This side plate closes one side of a 10.5 kg rail trolley's drive carriage (20 a year, wet and greasy). Positions are length from the drive axle / height above the rail's crown, in mm: 8 mm axle ends at 0/50 and 350/30; lever blocks with M4 at -112, -70, 183 and 225 and 4 mm dowels at -89 and 202, all at 77; motor mount with M4 at 58/26.5 and 58/84, dowel 58/74; sensor blocks with M3 at -119/13, -104/23, 386/13 and 401/23; M3 cable clips inside at 235/24 and 335/86. The 100 and 60 mm wheels stand 2 mm past the blocks' faces, save for hollows 23 mm wide and 2.5 mm deep round their axles; outside, boxes close to 5.8 mm from those faces against 16 × 4 mm buffers at -109/50 and 337/71, a sliding nose presses with 240 N at height 72 between 47 and 69, and levers sweep 104 mm above the crown. Two 14 mm springs cross the carriage from box to box, at -138/23 and 305/23.

With 5.8 mm between the blocks and the closing boxes, I take 5 mm 6061-T6 plate and mill it. The wheels would foul a flat plate, so its inner face is let in by 2.5 mm round each, 1 mm larger in radius than the wheel. That gives 0.5 mm of side clearance. A 20 mm boss of full thickness stays round each reamed axle hole.

Buffer pockets 3.2 mm deep leave the rubber 0.8 mm proud, exactly where the boxes must stop. All outside screws are countersunk. The nose's track stays free of windows, and the motor mount stands behind its middle. At the end toward the drive wheel the nose bears partly on plate thinned for that wheel, which is to be tested.

The outline rises in a 53 mm radius over the drive wheel, to 103 mm above the crown, and drops low behind the idler. Its lower edge runs 6 mm above the rail. Three windows take out weight between the bolted places, and the one nearest the idler also lets a spring through, with 2 mm to spare below it; the rib between two of them carries one clip's thread.

The part in FreeCAD (millimetres):

```python
"""Far cheek, drawn flat, outer face up.

The drive axle lies at x = 105 and the idler's at x = -245; the rail's crown lies at y = 172.
"""

import FreeCAD as App
import Part
from FreeCAD import Vector
from math import asin, cos, hypot, sin, sqrt

UP = Vector(0, 0, 1)
DOWN = Vector(0, 0, -1)
CLEARANCE = {2: 2.4, 3: 3.4, 4: 4.5, 5: 5.5}
SUNK_HEAD = {3: 6.72, 4: 8.96, 5: 11.2}
LEAD_IN = 0.4
RAIL_H = 172
LEVER_Y = (-206, 109)
BOX_Z = RAIL_H + 8
NEAR_H = 85
DECK_Z = BOX_Z + NEAR_H
CHEEK_T = 5
CHEEK_Y = (-228, 300)
CHEEK_Z = RAIL_H + 6
WHEEL_D, WHEEL_Y, IDLER_D, IDLER_Y = 100, -105, 60, 245
WHEEL_Z, IDLER_Z = RAIL_H + WHEEL_D / 2, RAIL_H + IDLER_D / 2
HUMP_R, HUMP_END, TAIL_Z = 53, 15, 203
RELIEF, RELIEF_ROOM, AXLE_BOSS = 2.5, 1, 20  # the cheeks are let in for the wheels, to widen their track
AXLE_END = 8
BUFFER, BUFFER_AT, BUFFER_SEAT = (16, 4), [(-214, 222), (232, 243)], 3.2  # off the rail the boxes shut against these
CLIP_AT = [(130, 196), (230, 258)]
MOTOR_REACH = 56
MOTOR_Y = WHEEL_Y + MOTOR_REACH
MOUNT_T = 12
MOUNT_WEB = 4
MOUNT_SCREWS = (-23.5, 34)
MOUNT_DOWEL = 24
MOUNT_MID = MOTOR_Y - MOUNT_WEB + MOUNT_T / 2
BLOCK_SCREWS, BLOCK_DOWEL, BLOCK_HOLE_Z = (-11, 31), 12, -16
SENSOR_BLOCK, SENSOR_SCREWS = (23, 20), [(-7.5, 5), (7.5, 15)]
SENSOR_Y = (CHEEK_Y[0] + SENSOR_BLOCK[0] / 2, CHEEK_Y[1] - SENSOR_BLOCK[0] / 2)
CHEEK_WINDOWS = [(-201, -130, 187, 238), (-30, 126, 187, 238), (134, 219, 186, 250)]


def holes(work, steps, way, points):
    """Cuts a hole of (diameter, depth) steps at each point of the face that looks along way."""
    for (d0, depth0), (d1, depth1) in zip(steps, steps[1:]):
        cutters = []
        for point in points:
            start = Vector(*point) - way * depth0
            if d0 == d1:
                cutters.append(Part.makeCylinder(d0 / 2, depth1 - depth0, start, way * -1))
            else:
                cutters.append(Part.makeCone(d0 / 2, d1 / 2, depth1 - depth0, start, way * -1))
        work = work.cut(cutters)
    return work


def plain(d, depth):
    return [(d, 0), (d, depth)]


def seat(d, depth):
    return [(d + 2 * LEAD_IN, 0), (d, LEAD_IN), (d, depth)]


def countersunk(m, depth, d=None):
    d = d or CLEARANCE[m]
    return [(SUNK_HEAD[m], 0), (d, (SUNK_HEAD[m] - d) / 2), (d, depth)]


def upright_edges(solid):
    return [e for e in solid.Edges if abs(e.CenterOfMass.z - CHEEK_T / 2) < 0.01]


def corners_at(solid, *points):
    return [e for e in upright_edges(solid) if any(hypot(e.CenterOfMass.x - x, e.CenterOfMass.y - y) < 0.01 for x, y in points)]


AXLES = [(WHEEL_Y, WHEEL_Z), (IDLER_Y, IDLER_Z)]
BLOCK_PLACES = [(LEVER_Y[0], 1), (LEVER_Y[1], -1)]  # each block's long end points to the middle
CHEEK_SCREWS = [(y + way * s, DECK_Z + BLOCK_HOLE_Z) for y, way in BLOCK_PLACES for s in BLOCK_SCREWS] + [(MOUNT_MID, WHEEL_Z + z) for z in MOUNT_SCREWS]
CHEEK_DOWELS = [(y + way * BLOCK_DOWEL, DECK_Z + BLOCK_HOLE_Z) for y, way in BLOCK_PLACES] + [(MOUNT_MID, WHEEL_Z + MOUNT_DOWEL)]
SENSOR_BLOCK_SCREWS = [(middle + y, BOX_Z + z) for middle in SENSOR_Y for y, z in SENSOR_SCREWS]
HUMP_Z = WHEEL_Z + HUMP_R


def cheek_blank():
    hump_start = (WHEEL_Y - sqrt(HUMP_R**2 - (DECK_Z - WHEEL_Z) ** 2), DECK_Z)
    steps = [(HUMP_END, HUMP_Z), (HUMP_END + 10, DECK_Z), (IDLER_Y - 5, DECK_Z), (IDLER_Y + 25, TAIL_Z)]
    ends = [(CHEEK_Y[1], TAIL_Z), (CHEEK_Y[1], CHEEK_Z), (CHEEK_Y[0], CHEEK_Z), (CHEEK_Y[0], DECK_Z)]
    points = [Vector(x, y, 0) for x, y in [(WHEEL_Y, HUMP_Z), *steps, *ends, hump_start]]
    half_angle = asin((WHEEL_Y - hump_start[0]) / HUMP_R) / 2
    hump_mid = Vector(WHEEL_Y - HUMP_R * sin(half_angle), WHEEL_Z + HUMP_R * cos(half_angle), 0)
    hump = Part.Arc(points[-1], hump_mid, points[0]).toShape()
    outline = Part.Wire(Part.makePolygon(points).Edges + [hump])
    blank = Part.Face(outline).extrude(UP * CHEEK_T)
    blank = blank.makeFillet(6, corners_at(blank, hump_start, *steps))
    return blank.makeFillet(3, corners_at(blank, *ends))


def cheek_windows():
    windows = []
    for y0, y1, z0, z1 in CHEEK_WINDOWS:
        window = Part.makeBox(y1 - y0, z1 - z0, CHEEK_T, Vector(y0, z0, 0))
        windows.append(window.makeFillet(8, upright_edges(window)))
    return windows


def cheek_reliefs():
    reliefs = []
    for (y, z), d in zip(AXLES, (WHEEL_D, IDLER_D)):
        relief = Part.makeCylinder(d / 2 + RELIEF_ROOM, RELIEF, Vector(y, z, 0))
        boss = Part.makeCylinder(AXLE_BOSS / 2, RELIEF, Vector(y, z, 0))
        reliefs.append(relief.cut(boss))
    return reliefs


plate = cheek_blank()
plate = plate.cut(cheek_windows())
for relief in cheek_reliefs():
    plate = plate.cut(relief)
plate = holes(plate, countersunk(4, CHEEK_T), UP, [(y, z, CHEEK_T) for y, z in CHEEK_SCREWS])
plate = holes(plate, countersunk(3, CHEEK_T), UP, [(y, z, CHEEK_T) for y, z in SENSOR_BLOCK_SCREWS])
plate = holes(plate, plain(BUFFER[0] + 0.5, BUFFER_SEAT), UP, [(y, z, CHEEK_T) for y, z in BUFFER_AT])
plate = holes(plate, seat(4, CHEEK_T), DOWN, [(y, z, 0) for y, z in CHEEK_DOWELS])
plate = holes(plate, seat(AXLE_END, CHEEK_T), DOWN, [(y, z, 0) for y, z in AXLES])
plate = holes(plate, plain(3, CHEEK_T), UP, [(y, z, CHEEK_T) for y, z in CLIP_AT])

result = plate.mirror(Vector(0, 0, 0), Vector(1, 0, 0))
Part.show(result)
```
